- **Job:** the visible back of a prosthetic hand worn without a glove. No screw may show.
- **Datum:** wrist face centre; X to fingers, Y to thumb, Z out of the back.
- **Wrist:** 51 mm round outside; fits over a 48 mm rim, 3 mm long.
- **Palm cover:** meets this piece at Z −3, with tongues inside the seam.
- **Screws:** four M2 from the palm, through posts that end at Z 2.5, at (81, 13.8), (81, −5.2), (53, −19) and (20, 25).
- **Button:** silicone, centred at (30, 22.3, 19.3) on the surface. Rim 12.6 mm, 2 mm deep; its neck grips a 1 mm ledge with an 11 mm hole.
- **Finger drives:** four housings, 12.6 mm wide, pass forward at X 78, each in line with its finger. They stand on the chassis 13.6 mm below the knuckle's axis and end 0.2 mm below it, with a ridge and screw ears up to 2.8 mm above it. Splashes must stop there.
- **Chassis rib:** 2 mm wide, top at Z 0.2; runs forward between the index and middle housings to the post at (81, 13.8).
- **Knuckles:** X 99, 99, 94.5, 89 at Y 24.5, 3.5, −15.5, −32.5 and Z 7, 7, 5.5, 2.5; the fingers fan 2.5, −0.2, −5.5, −9.7° toward the thumb; finger roots have 9.2 mm radius.
- **Abuse:** 1 m drop, −5 to 40 °C.
- **Quantity:** 120 a year.

A curved skin with a comb and bosses inside would need a costly mould, and 120 a year doesn't repay one. Sintered PA12 needs no draft and is tough enough for knocks; paint gives the finish.

The wall is 1.3 mm. Toward the front edge the outside rolls down onto the fingers, and the wall thins to about 0.7 mm. That edge is scalloped round the finger roots.

Four 4.7 mm bosses stand on the posts. Each has a 3.1 mm hole, 5.5 mm deep, for an M2 insert of 3 mm outside, so the screws pull from the palm and the back stays closed. The inserts are bonded in cold with epoxy: a heat-set one in a 3 mm hole would have only 0.85 mm of wall round it, which the hot insert can bulge or split. The bonded ones put no such strain on their 0.8 mm. A fully round boss at (81, −5.2) would stand 0.11 mm from the middle finger's housing, and a small sintering error would make it foul. So that boss has a flat toward the housing, 2.25 mm from its axis; this leaves 0.21 mm of room and 0.7 mm of wall.

Behind the knuckles a 1.3 mm comb comes down between the drive housings. It keeps 0.25 mm away from them, a gap that grease can fill against splashes.

The button sits in a 13 mm recess with a rounded rim. A collar below it forms the ledge.

The part in build123d (millimetres):

```python
"""Back shell."""

import math
from functools import cache
from build123d import *

MIDDLE_POSE = 40
PLAY = 0.04
CORNER = 1.7
BUSH_EDGE = 0.15
FINGERS = {
    "index": ((99, 24.5, 7), 2.5, 43),
    "middle": ((99, 3.5, 7), -0.2, 46),
    "ring": ((94.5, -15.5, 5.5), -5.5, 43),
    "little": ((89, -32.5, 2.5), -9.7, 33),
}
COUPLER_LENGTH = {43: 44, 46: 46.9, 33: 34.3}
ROOT_R = 9.2
TONGUE_WIDTH = 7.5
CRANK, BASE_PIN, END_PIN = (7, -35), (5.5, 54), (4.9, -45)  # radius and angle with the finger open
LINK_LENGTH = 15
SCREW_D = 4
NUT_D = 6.6
NUT_WIDTH = 5.8
TRUNNION = 3.5
TRUNNION_SPAN = 11.2
SCREW_DROP, MOTOR_FACE = -6.5, -34
HOUSING_FRONT = -6.5
HOUSING_TOP = -0.2
HOUSING_BASE = -13.6
HOUSING_WIDTH = 12.6
RIDGE_TOP = 2.4
MOUTH_END, MOUTH_FLOOR, MOUTH_ROOF = -22.6, -11.2, -2.1
GUIDE_LIP = 0.7
GUIDE_THICK = 2
GUIDE_SCREW = (-17.5, 0)
GUIDE_EAR = 2.8
WORM_MODULE = 0.6
WORM_PITCH_D = 6.4
WHEEL_TEETH = 21
WORM_OFFSET = (WORM_PITCH_D + WORM_MODULE * WHEEL_TEETH) / 2
SWING_Z = -15.5
WORM_WALL = 6.2
RIB = 2
POST_TOP = 2.5
SHELL_POSTS = [(81, 13.8), (81, -5.2), (53, -19), (20, 25)]
PALM_ROWS = [
    (0, -25.5, 25.5, -25.5, 25.5, 0, 2, 2, 2),
    (5, -25.5, 25.7, -25.6, 25.3, 0, 2, 2.05, 2.05),
    (12, -26.2, 27, -25.5, 24.6, 0, 2.05, 2.2, 2.3),
    (18, -27.5, 29.2, -25.1, 23.8, 0, 2.1, 2.3, 2.55),
    (25, -29.1, 32.4, -24.4, 22.9, 0.5, 2.2, 2.4, 2.7),
    (32, -31.6, 35.7, -23.5, 22.2, 1.5, 2.3, 2.45, 2.8),
    (40, -34.3, 36.5, -22.6, 21.8, 2, 2.35, 2.65, 2.9),
    (55, -38, 36.3, -21.5, 21.2, 2.5, 2.5, 3.1, 3.3),
    (72, -40.7, 35.3, -20.5, 20.2, 3, 2.8, 3.8, 3.8),
    (86, -42, 34.8, -19.3, 19.3, 3, 3, 5, 3.8),
    (96, -42.4, 34.7, -18, 18.8, 4, 3, 6, 3.8),
    (106, -42.5, 34.7, -17, 18.2, 4, 3, 6.4, 3.8),
]
SHELL_WALL = 1.3
SEAM_Z = -3
LAP_SPAN = (4, 77.2)
BOSS_D = 4.7
BOSS_FLAT = 2.25  # from the second boss's axis to its flat, which clears the middle finger's housing
BULKHEAD_GAP = 0.25  # where the lap ends, a wall from each shell closes the palm behind the knuckles
WEBS = [(14.2, 4.6), (-6.3, 4), (-25, 3.4)]  # valleys between the knuckles: y and depth at the front edge
FRONT_EDGE = [(100, 40), (100.4, 33), (101, 25), (102.2, 18.5), (103.4, 14.2), (101.8, 10.5), (100.5, 4), (101, -2), (101.8, -6.3),
              (99.6, -11), (97.5, -17), (97.3, -22), (97.6, -25), (95, -29.5), (93.4, -36), (91.5, -42), (89, -50)]
EDGE_ROLL, BUTTON_ROUND = (0.6, 7), 0.6  # the shell thins by so much, over such a length, toward its front edge; the rim of the button's recess is rounded
DIMPLE, DIMPLES = (3.5, 0.35), [((43.1, 33.7, 13), (0, 0.8, 0.6)), ((44.3, 36.2, 6.7), (0, 1, 0.12))]  # on the thumb's shoulder: size; places and normals
BUTTON_AT = (30, 22.3, 19.3)
BUTTON_NORMAL = (-0.05, 0.36, 0.93)
BUTTON_D = 13
BUTTON_SEAT = 3
BUTTON_NECK = 11
BUTTON_LEDGE = 2
PALM_HOLLOW = (53, -24, 2.8)  # for the little finger's tip in a fist: x, y, depth
HIGH = (Align.CENTER, Align.CENTER, Align.MAX)


def polar(radius, angle, centre=(0, 0)):
    return centre[0] + radius * math.cos(math.radians(angle)), centre[1] + radius * math.sin(math.radians(angle))


def heading(a, b):
    return math.degrees(math.atan2(b[1] - a[1], b[0] - a[0]))


def belt(*pulleys):
    """The face inside a belt laid anticlockwise round circles (x, y, r); a negative r is a hollow, 0 a sharp corner."""
    runs = []
    for a, b in zip(pulleys, pulleys[1:] + pulleys[:1]):
        normal = heading(a, b) - math.degrees(math.acos((a[2] - b[2]) / math.dist(a[:2], b[:2])))
        runs.append((polar(a[2], normal, a), polar(b[2], normal, b)))
    edges = []
    for (start, end), (following, _) in zip(runs, runs[1:] + runs[:1]):
        edges.append(Edge.make_line(start, end))
        if math.dist(end, following) > 1e-6:
            edges.append(Edge.make_tangent_arc(end, Vector(end) - Vector(start), following))
    return Face(Wire(edges))


def contour(*corners):
    """The face inside corners (x, y) or (x, y, fillet radius), listed anticlockwise."""
    pulleys = []
    for before, corner, after in zip(corners[-1:] + corners[:-1], corners, corners[1:] + corners[:1]):
        turn = (heading(corner, after) - heading(before, corner) + 180) % 360 - 180
        r = math.copysign(corner[2], turn) if len(corner) > 2 else 0
        pulleys.append((*polar(r / math.cos(math.radians(turn / 2)), heading(before, corner) + 90 + turn / 2, corner), r))
    return belt(*pulleys)


def block(x, y, z):
    return Solid.make_box(x[1] - x[0], y[1] - y[0], z[1] - z[0], Plane((x[0], y[0], z[0])))


def rod(d, start, end):
    along = Vector(end) - Vector(start)
    return Solid.make_cylinder(d / 2, along.length, Plane(start, z_dir=along))


def across(face, width, centre=0):
    """A side profile (x, z) extruded to a width along Y."""
    return Solid.extrude(Plane.XZ.offset(width / 2 - centre) * face, (0, width, 0))


def ramp(value, start, end):
    t = min(max((value - start) / (end - start), 0), 1)
    return t * t * (3 - 2 * t)


def even(rows, count):
    """Rows at even steps, on curves that pass through the given ones and never overshoot them."""
    steps = [math.hypot(b[0] - a[0], max(abs(v - u) for u, v in zip(a[1:4], b[1:4]))) for a, b in zip(rows, rows[1:])]
    rates = [[(v - u) / h for u, v in zip(a, b)] for a, b, h in zip(rows, rows[1:], steps)]
    slopes = [rates[0], *([2 * p * q / (p + q) if p * q > 0 else 0 for p, q in zip(a, b)] for a, b in zip(rates, rates[1:])), rates[-1]]
    out = []
    for i in range(count):
        s, k = i * sum(steps) / (count - 1), 0
        while k < len(steps) - 1 and s > steps[k]:
            s, k = s - steps[k], k + 1
        t, h = s / steps[k], steps[k]
        out.append([(1 + 2 * t) * (1 - t) ** 2 * a + t * (1 - t) ** 2 * h * p + t * t * (3 - 2 * t) * b + t * t * (t - 1) * h * q
                    for a, b, p, q in zip(rows[k], rows[k + 1], slopes[k], slopes[k + 1])])
    return out


def oval(angle, fullness):
    """A point of the unit superellipse."""
    c, s = polar(1, angle)
    size = (abs(c) ** fullness + abs(s) ** fullness) ** (1 / fullness)
    return c / size, s / size


def skin(rings, wall=lambda point: 0):
    """A smooth solid through rings of points that stand across X; with a wall's thickness at each point, the room inside it."""
    def inset(i, k):
        ring, ahead, behind = rings[i], rings[min(i + 1, len(rings) - 1)], rings[max(i - 1, 0)]
        normal = (ring[(k + 1) % len(ring)] - ring[k - 1]).cross(ahead[k] - behind[k]).normalized()
        return ring[k] - Vector(0, normal.Y, normal.Z) * (wall(ring[k]) / (1 - normal.X ** 2))

    count = len(rings[0])
    return Solid.make_loft([Wire([Edge.make_spline([inset(i, k) for k in range(count)], periodic=True, parameters=list(range(count + 1)))])
                            for i in range(len(rings))])


ALONG_X = Rot(0, 90, 0)
FINGER_DRIVE = Pos(MOTOR_FACE, 0, SCREW_DROP) * ALONG_X
WORM_Z = SWING_Z + WORM_OFFSET
BUTTON = Plane(BUTTON_AT, z_dir=BUTTON_NORMAL).location


def nut_place(bend):
    """Where the nut stands along its screw at a knuckle angle."""
    x, z = polar(CRANK[0], CRANK[1] - bend)
    return x - math.sqrt(LINK_LENGTH ** 2 - (z - SCREW_DROP) ** 2)


class Finger:
    """The places of one finger's links: a slider-crank at the knuckle and a crossed four-bar to the end segment."""

    def __init__(self, number, name):
        centre, fan, self.length = FINGERS[name]
        self.number, self.name = number, name
        end_pin = polar(END_PIN[0], END_PIN[1] - MIDDLE_POSE, (self.length, 0))
        reach = math.hypot(*end_pin)
        spread = math.acos((BASE_PIN[0] ** 2 + reach ** 2 - COUPLER_LENGTH[self.length] ** 2) / (2 * BASE_PIN[0] * reach))
        self.bend = heading((0, 0), end_pin) + math.degrees(spread) - BASE_PIN[1]
        base_pin, nut = polar(BASE_PIN[0], BASE_PIN[1] + self.bend), (nut_place(self.bend), SCREW_DROP)
        side = lambda point: Pos(point[0], 0, point[1])
        self.base = Pos(*centre) * Rot(0, 0, fan)
        self.drive = self.base * FINGER_DRIVE
        self.first = self.base * Rot(0, self.bend, 0)
        self.middle = self.first * Pos(self.length, 0, 0)
        self.end = self.middle * Rot(0, MIDDLE_POSE, 0)
        self.nut = self.base * side(nut)
        self.link = self.nut * Rot(0, -heading(nut, polar(CRANK[0], CRANK[1] - self.bend)), 0)
        self.coupler = self.first * side(base_pin) * Rot(0, -heading(base_pin, end_pin), 0)
        self.crank_pin, self.end_pin = self.first * side(polar(*CRANK)), self.first * side(end_pin)


fingers = index, middle, ring, little = [Finger(k + 1, name) for k, name in enumerate(FINGERS)]


def knuckle_line(y):
    """The x of the row of knuckles at y."""
    return FINGERS["middle"][0][0] - 13 * ramp(y, 6, -50)


def edge_roll(point):
    """How far the back sinks at a point, to blend into the fingers' roots."""
    depth, length = EDGE_ROLL
    return depth * ramp(point.X - knuckle_line(0.75 * point.Y), 2 - length, 4)


@cache
def palm_body(wall=0):
    """The palm from the round wrist to the knuckle mounds."""
    rings = []
    for x, y0, y1, z0, z1, mid, ulnar, radial, palmar in even(PALM_ROWS, 32):
        rings.append([])
        for angle in (*range(-108, 0, 12), *range(0, 180, 3), *range(180, 252, 12)):
            c, s = oval(angle, radial if 0 <= angle <= 90 else ulnar if 90 < angle <= 180 else palmar)
            y, z = (y0 + y1 + (y1 - y0) * c) / 2, mid + (z1 - mid if s > 0 else mid - z0) * s
            ahead = x - knuckle_line(y)
            for web, depth in WEBS:
                z -= max(s, 0) * 0.9 * ramp(ahead, -45, -4) * math.exp(-((y - web * (1 + ahead / 130)) / 5) ** 2)
                z -= max(s, 0) * (depth - 0.9) * ramp(ahead, -9, 7) * math.exp(-((y - web) / 3.2) ** 2)
            z -= min(s, 0) * PALM_HOLLOW[2] * math.exp(-((x - PALM_HOLLOW[0]) / 12) ** 2 - ((y - PALM_HOLLOW[1]) / 9) ** 2)
            rings[-1].append(Vector(x, y, z))
    return skin(rings, lambda point: wall or edge_roll(point))


def finger_lane(finger, sides, heights):
    return finger.base * block((-40, 0), sides, heights)


def back_bulkhead():
    """A comb that comes down between the drive housings to the chassis; its gaps are packed with silicone grease."""
    rear, gap, half = LAP_SPAN[1] + BULKHEAD_GAP, BULKHEAD_GAP, HOUSING_WIDTH / 2 + BULKHEAD_GAP
    with BuildPart() as wall:
        add(block((rear, rear + SHELL_WALL), (-50, 50), (-20, 30)))
        with BuildPart(mode=Mode.SUBTRACT):
            for finger in fingers:
                add([finger_lane(finger, (-half, half), (-40, HOUSING_TOP + gap)), finger_lane(finger, (-TONGUE_WIDTH / 2 - gap, TONGUE_WIDTH / 2 + gap), (-40, RIDGE_TOP + gap))])
                add([finger.base * Pos(0, 0, gap) * ear_backing(gap), finger.base * across(guide_outline(HOUSING_FRONT, -gap), 2 * half)])
                add(finger_lane(finger, (-2.5 * half, 0), (-40, HOUSING_BASE + gap)))
            add([finger_lane(finger, sides, (-40, SEAM_Z + gap - finger.base.position.Z)) for finger, sides in ((little, (-20, 0)), (index, (0, 20)))])
            with Locations((*SHELL_POSTS[0], WORM_Z + WORM_WALL + gap)):
                Box(20, RIB + 2 * gap, 20, align=HIGH)
        add(palm_body(SHELL_WALL / 2), mode=Mode.INTERSECT)
    return wall.part


@cache
def make_back_shell():
    with BuildPart() as room:  # leaves the button's collar and the screw bosses
        add(palm_body(SHELL_WALL))
        add(BUTTON * rod(BUTTON_D + 3, (0, 0, -BUTTON_SEAT), (0, 0, 3)), mode=Mode.SUBTRACT)
        bosses = [rod(BOSS_D, (x, y, POST_TOP), (x, y, 30)) for x, y in SHELL_POSTS]
        x, y = SHELL_POSTS[1]
        bosses[1] = bosses[1].cut(block((x - BOSS_D, x + BOSS_D), (y + BOSS_FLAT, y + BOSS_D), (0, 40)))
        add(bosses, mode=Mode.SUBTRACT)
    with BuildPart() as shell:
        add(palm_body())
        add(room.part, mode=Mode.SUBTRACT)
        with BuildSketch(Plane.XY.offset(SEAM_Z)):  # scalloped round the finger roots
            with BuildLine():
                Spline(*FRONT_EDGE)
                Polyline(FRONT_EDGE[-1], (0.1, FRONT_EDGE[-1][1]), (0.1, FRONT_EDGE[0][1]), FRONT_EDGE[0])
            make_face()
        extrude(amount=40, dir=(0, 0, 1), mode=Mode.INTERSECT)
        for finger, side in ((index, 1), (little, -1)):  # the cheeks sweep back under the outer knuckles
            low = SEAM_Z - finger.base.position.Z
            add(finger.base * across(contour((-ROOT_R, low - 2), (20, low - 2), (20, 2), (3, 2), (0, low + 1, 6), (-ROOT_R, low)), 24, 6 * side),
                mode=Mode.SUBTRACT)
        add(back_bulkhead())
        add([Plane(place, z_dir=normal) * rod(DIMPLE[0], (0, 0, -DIMPLE[1]), (0, 0, 1)) for place, normal in DIMPLES], mode=Mode.SUBTRACT)
        add([BUTTON * rod(d, (0, 0, -depth), (0, 0, 3)) for d, depth in ((BUTTON_D, BUTTON_LEDGE), (BUTTON_NECK, BUTTON_SEAT + 1))], mode=Mode.SUBTRACT)
        fillet(shell.edges().filter_by(GeomType.BSPLINE).sort_by_distance(BUTTON_AT)[0], BUTTON_ROUND)
        add([rod(3.1, (x, y, POST_TOP), (x, y, POST_TOP + 5.5)) for x, y in SHELL_POSTS], mode=Mode.SUBTRACT)  # M2 inserts, 3 mm outside, bonded in cold
    return shell.part


def guide_outline(front, play=0):
    """A nut guide with the ear for its screw; without play, its recess."""
    low, high, rear, r = MOUTH_FLOOR - GUIDE_LIP + CORNER, MOUTH_ROOF + GUIDE_LIP, MOUTH_END + CORNER, CORNER - play
    x, z = GUIDE_SCREW
    return belt((rear, low, r), (front, low - r, 0), (front, high - play, 0), (x + GUIDE_EAR + 1.2, high + 1, -1 - play), (x, z, GUIDE_EAR - play), (rear, high - CORNER, r))


def ear_backing(room=0):
    """The ridge is widened behind the guides' ears."""
    return across(contour((-29, HOUSING_TOP), (-10.5, HOUSING_TOP), (-14.5, RIDGE_TOP), (-23, RIDGE_TOP, 3)), HOUSING_WIDTH - 2 * (GUIDE_THICK - room))


def make_drive_nut():
    with BuildPart() as nut:
        Cylinder((TRUNNION - PLAY) / 2, TRUNNION_SPAN)
        chamfer(nut.edges().filter_by(GeomType.CIRCLE), BUSH_EDGE)
        Cylinder(NUT_D / 2, NUT_WIDTH)
        Cylinder(SCREW_D / 2, 2 * NUT_D, rotation=(0, 90, 0), mode=Mode.SUBTRACT)
    return nut.part


nut = make_drive_nut()

result = make_back_shell()
```
